A boat servo's arm swings 90 degrees each way and pulls the rudder through a 1 mm wire link, in spray, with a choice of lever lengths for the builder. It fits a steel spline of 20 teeth, 4.8 mm over the tips and 4.3 at the roots, whose end stands 2.6 mm above the fixed bearing rim below, and is held by an M2 x 4 screw with a head 4 mm across and 1.6 high, in a thread 3.8 mm deep. The spline rises out of a cone, which narrows from 4.9 mm across at the rim to 4.4 at 0.6 mm above it. Stall torque is 0.23 N m and a hand may bring 0.5; the arm must stay within 15 mm of the axis and 6 mm above the rim, and 200,000 are made a year.

Load and lever set the layout: three 1.2 mm holes at 6.5, 9 and 11.5 mm give the choice of throw, and the tip ends at 13.5 mm. At the inner hole, stall gives 0.23 / 0.0065 = 35 N, and a hand 0.5 / 0.0065 = 77 N. The wire then presses on about 2.4 mm of thickness, at 15 and 32 MPa, which PA6-GF30 carries easily. The material is tough enough for knocks and moulds the fine spline directly on a core pin.

The hub is 7.8 mm across, which leaves about 1.5 mm of wall round the spline, and 5 mm high. It stands 0.2 mm off the bearing rim. A 0.45 mm chamfer at the socket's mouth makes room for the cone; only the tips of the socket's teeth touch the cone's upper edge, by 0.04 mm, and the screw presses them home. A recess sinks the screw's head below the top. The web under the head is 0.9 mm, so 3.1 mm of the screw reaches into the shaft.

The arm is deepest where it bends most: it thins from 2.6 mm at the hub to 1.9 at the tip, narrows outward, and blends into the hub. The mould parts along the arm's lower edge, above a bevel, with 1 degree of draft over it.

CAD program (FreeCAD, mm):

```python
"""Horn. Its origin is in the underside of the hub, 0.2 mm above the bearing rim; the arm points along x.

The constants ending in _Z and _TOP are heights in the servo, where the rim lies at 31.3.
"""

import FreeCAD as App
import Part
from FreeCAD import Vector
from math import acos, cos, pi, radians, sin, tan

LEAD_IN = 0.3
SPLINE_TEETH, SPLINE_D, SPLINE_ROOT_D, SPLINE_TOP, SPLINE_PLAY = 20, 4.8, 4.3, 33.9, 0.02
HORN_Z, HORN_TOP, HORN_HUB_D, HORN_EDGE_R, HORN_BLEND = 31.5, 36.5, 7.8, 0.4, 0.6
HORN_REACH = 13.5
ARM_Z, ARM_ROOT_TOP, ARM_TIP_TOP, ARM_BEVEL = 33, 35.6, 34.9, 0.6
ARM_ROOT_WIDTH, ARM_TIP_R = 5.6, 2
LINK_HOLES, LINK_HOLE_D = (6.5, 9, 11.5), 1.2  # for a wire link
HORN_WEB, HORN_RECESS_D = 0.9, 4.4
HORN_SCREW_D = 2


def polar(r, angle, z=0):
    return Vector(r * cos(angle), r * sin(angle), z)


def serration(z, play=0):
    """The spline between output gear and horn."""
    pitch = 2 * pi / SPLINE_TEETH
    tooth = [(SPLINE_ROOT_D, -0.42), (SPLINE_D, -0.12), (SPLINE_D, 0.12), (SPLINE_ROOT_D, 0.42)]
    points = [polar((d + play) / 2, (k + part) * pitch, z) for k in range(SPLINE_TEETH) for d, part in tooth]
    return Part.Face(Part.makePolygon(points + points[:1]))


def lead_in(d, z, up=True, size=LEAD_IN):
    """The chamfer at the mouth of a hole at height z; up: the mouth opens upward."""
    if up:
        return Part.makeCone(d / 2, d / 2 + size, size, Vector(0, 0, z - size))
    return Part.makeCone(d / 2 + size, d / 2, size, Vector(0, 0, z))


height, parting, socket = HORN_TOP - HORN_Z, ARM_Z + ARM_BEVEL - HORN_Z, SPLINE_TOP - HORN_Z
hub_r, lean = HORN_HUB_D / 2, tan(radians(1))
tip = HORN_REACH - ARM_TIP_R
nose = acos((ARM_ROOT_WIDTH / 2 - ARM_TIP_R) / tip)


def plan(z, inset=0):
    """The outline of the arm at height z, with its sides and tip moved inward by inset."""
    root_r, tip_r = ARM_ROOT_WIDTH / 2 - inset, ARM_TIP_R - inset
    a, d = polar(root_r, -nose, z), polar(root_r, nose, z)
    b, c = Vector(tip, 0, 0) + polar(tip_r, -nose, z), Vector(tip, 0, 0) + polar(tip_r, nose, z)
    curves = [
        Part.LineSegment(a, b),
        Part.Arc(b, Vector(tip + tip_r, 0, z), c),
        Part.LineSegment(c, d),
        Part.LineSegment(d, a),
    ]
    return Part.Wire([curve.toShape() for curve in curves])


arm = Part.makeLoft([plan(parting), plan(height, (height - parting) * lean)], True, True)
# its back falls toward the tip, and rises into the hub in a blend
root, tip_top, crown = ARM_ROOT_TOP - HORN_Z, ARM_TIP_TOP - HORN_Z, height - HORN_EDGE_R / 2
fall = (root - tip_top) / (HORN_REACH - hub_r - HORN_BLEND / 2)
beyond = 1  # the back runs on past the tip
profile = [
    (0, 0),
    (HORN_REACH + beyond, 0),
    (HORN_REACH + beyond, tip_top - beyond * fall),
    (hub_r + HORN_BLEND / 2, root),
    (hub_r - HORN_BLEND, crown),
    (0, crown),
    (0, 0),
]
back = Part.Face(Part.makePolygon([Vector(x, 0, z) for x, z in profile]))
back = back.revolve(Vector(0, 0, 0), Vector(0, 0, 1), 360)
back = back.makeFillet(2 * HORN_BLEND, [
    e for e in back.Edges if isinstance(e.Curve, Part.Circle) and hub_r < e.Curve.Radius < tip
])
back.rotate(Vector(0, 0, 0), Vector(0, 0, 1), 180)  # the seam lies away from the arm
arm = arm.common(back)
arm = arm.makeFillet(0.25, [
    e for e in arm.Edges if e.CenterOfMass.z > tip_top and e.CenterOfMass.x > 1.5 * hub_r
])
bevel = Part.makeLoft([plan(parting - ARM_BEVEL, ARM_BEVEL * tan(radians(30))), plan(parting)], True, True)

hub = Part.makeCone(hub_r - parting * lean, hub_r, parting)
hub = hub.fuse(Part.makeCone(hub_r, hub_r - (height - parting) * lean, height - parting, Vector(0, 0, parting)))
hub = hub.removeSplitter()
hub = hub.makeFillet(HORN_EDGE_R, [
    e for e in hub.Edges if isinstance(e.Curve, Part.Circle) and abs(e.CenterOfMass.z - parting) > 1
])
hub.rotate(Vector(0, 0, 0), Vector(0, 0, 1), 180)
horn = hub.fuse([arm, bevel]).removeSplitter()

# splined socket, screw recess and link holes
horn = horn.cut(serration(0, SPLINE_PLAY).extrude(Vector(0, 0, socket)))
horn = horn.cut(lead_in(SPLINE_ROOT_D - 0.1, 0, up=False, size=0.45))
recess = height - socket - HORN_WEB
horn = horn.cut(Part.makeCylinder(HORN_RECESS_D / 2, recess, Vector(0, 0, height - recess)))
horn = horn.cut(Part.makeCylinder(HORN_SCREW_D / 2 + 0.1, height))
horn = horn.cut([Part.makeCylinder(LINK_HOLE_D / 2, height, Vector(r, 0, 0)) for r in LINK_HOLES])

result = horn
Part.show(result)
```
